Five infrared rangefinders look forward from a robot's face and need a common cover that hides them. Their axes lie in one row at x = -80, -40, 0, 40 and 80; take the middle one as datum. Each looks through an opening 23 wide and 13 high in the frame behind.

The cover sits in a raised band of the frame, 219 wide, whose lower edge is 15 below the datum and whose ends rise to 26 above. A speaker grille stands over the middle: its lower edge is 18.5 up as far as x = ±77, then slopes out to x = ±97 at 34.5 up. The front is crowned to a radius of 1,300 about a vertical axis. Expect rain, grit and wiping. Yearly need: 150.

The cover must look black yet pass infrared, so the sheet is 3 mm acrylic of an infrared-clear black grade. It is laser cut, then heated and draped over a simple curved form of 1,297 radius, which gives the front its 1,300 crown; no closed mould is needed.

It is 216.4 wide, which leaves a thin rim of the band at each end. The main strip runs 13.7 above and below the beams' axis and so covers the 13 mm openings with 7 to spare. At the ends two ears rise to 24.7, with slanted inner edges that follow the grille's lower corners.

Two holes of 2.4 take small screws on the centre line, 9 above and below the middle beam. That keeps them outside its 13 mm opening, and they hold the pane if the glue under it lets go.

The model, in FreeCAD:

```python
"""Sensor window. Z is up and -Y is forward; the middle beam runs at x = 0, z = 278.5, and meets the pane's front at y = -243."""

import math
import FreeCAD as App
import Part
from FreeCAD import Vector

CLEAR = {2: 2.4, 3: 3.4, 4: 4.5, 5: 5.5, 6: 6.6}  # clearance holes by thread
SKIN_ROWS = [  # level outlines: z, half width, front, rear, corner radius
    (166, 104, -186, 166, 20),
    (173, 128, -211, 194, 30),
    (200, 145, -230, 214, 32),
    (225, 153, -238, 227, 32),
    (255, 158, -242, 237, 32),
    (300, 161, -240, 243, 32),
    (380, 161, -240, 243, 32),
    (450, 160, -240, 240, 32),
    (485, 158, -238, 236, 33),
    (510, 154, -229, 231, 35),
    (531, 146, -205, 223, 36),
    (541, 131, -168, 207, 34),
    (544, 104, -120, 178, 26),
]
END_R = 1300
FRONT_Y = SKIN_ROWS[6][2]
FACE_BOTTOM = 295
STRIP_HALF = 111
STRIP_BOTTOM = 262
STRIP_EAR = 306
WINDOW_INSET = 2.8
PANE_T = 3
STRIP_SCREW_Z = (269.5, 287.5)
Y = Vector(0, 1, 0)


def outline(*corners):
    """A front view face through corners (x, z, radius)."""
    spots = [Vector(x, 0, z) for x, z, radius in corners]
    turns = []
    for k, here in enumerate(spots):
        radius = corners[k][2]
        back = (spots[k - 1] - here).normalize()
        on = (spots[(k + 1) % len(spots)] - here).normalize()
        half = back.getAngle(on) / 2
        reach, crest = radius / math.tan(half), radius / math.sin(half) - radius
        turns.append((here + back * reach, here + (back + on).normalize() * crest, here + on * reach))
    edges = []
    for turn, following in zip(turns, turns[1:] + turns[:1]):
        edges.append(Part.Arc(*turn).toShape())
        edges.append(Part.LineSegment(turn[-1], following[0]).toShape())
    return Part.Face(Part.Wire(edges))


def symmetric(*corners):
    """The outline of which the corners are the half at +x."""
    return outline(*corners, *[(-c[0], *c[1:]) for c in reversed(corners)])


def along_y(face, start, end):
    """Extrudes a front view (x, z)."""
    return face.translated(Y * start).extrude(Y * (end - start))


def crowned(front, thickness, start, end):
    """A ring, from z = start to end, that follows the crown of the face."""
    base = Vector(0, front + END_R, start)
    outer = Part.makeCylinder(END_R, end - start, base)
    inner = Part.makeCylinder(END_R - thickness, end - start, base)
    return outer.cut(inner)


def strip_outline(grow=0):
    half, ear, top = STRIP_HALF + grow, STRIP_EAR + grow, FACE_BOTTOM + grow
    return symmetric((half, STRIP_BOTTOM - grow, 16 + grow), (half, ear, 4), (96, ear, 6), (80, top, 10))


def make_sensor_window():
    window = crowned(FRONT_Y - PANE_T, PANE_T, 250, 320)
    window = window.common(along_y(strip_outline(-WINDOW_INSET), -270, -200))
    for z in STRIP_SCREW_Z:
        window = window.cut(Part.makeCylinder(CLEAR[2] / 2, 70, Vector(0, -270, z), Y))
    return window


result = make_sensor_window()
Part.show(result)
```
